A hexapod leg's belt is inspected through a window in the underside of the motor arm. The cover closes that window. Datum: leg axis, x towards the motor, y across.

- Window: x = 66 to 121, 30 mm wide, with round ends.
- Round it runs a step 1.35 mm deep, out to x = 62.5 and 124.5 and y = ±18.5. It holds a foam gasket 2 mm thick, which the cover must press flush.
- M3 threads, 5.5 mm deep, at x = 63 and 114, y = ±23.
- The arm is 60 mm wide and ends at x = 135. A ring of 55 mm radius round the leg stands below the arm's face.
- No load but the gasket's. Dust, condensation, −20 to +40 °C.
- 36 a year; removed by hand tools for inspection.

A flat sheet is enough, since the gasket sits in a step and the cover comes to rest on metal, with the foam pressed from 2 to 1.35 mm. I cut it by laser from 2 mm aluminium 5052-H32, then tumble and paint it.

It is 71 × 58 mm, from x = 57 to 128. The near edge stays 2 mm off the ring round the leg, and the long edges lie 1 mm inside the arm's sides. Beyond the gasket's step it overlaps 5.5 mm at the near end and 3.5 mm at the far one. The corners are rounded to 7 mm.

Four 3.4 mm holes match the threads. They lie 6 mm from one end and 14 mm from the other. Back to front they would still match the threads, but the cover would then reach x = 49, 6 mm into the ring's place. With the ring on, it can't be screwed down that way; if the cover is fitted first, the ring won't seat until it is turned round.

The part in CadQuery (millimetres):

```python
"""Belt cover."""

import cadquery as cq

CLEAR = {3: 3.4, 4: 4.5, 5: 5.5, 6: 6.6, 8: 9}
COVER_FROM, COVER_TO, COVER_W, COVER_T, COVER_CORNER = 57, 128, 58, 2, 7
COVER_SCREWS = [(x, y) for x in (63, 114) for y in (23, -23)]
SMALL_THREAD = 3

cover = (
    cq.Workplane("XY")
    .center((COVER_FROM + COVER_TO) / 2, 0)
    .rect(COVER_TO - COVER_FROM, COVER_W)
    .extrude(COVER_T)
    .edges("|Z")
    .fillet(COVER_CORNER)
)
screw_holes = cq.Workplane("XY").pushPoints(COVER_SCREWS).circle(CLEAR[SMALL_THREAD] / 2).extrude(COVER_T)

result = cover.cut(screw_holes)
```
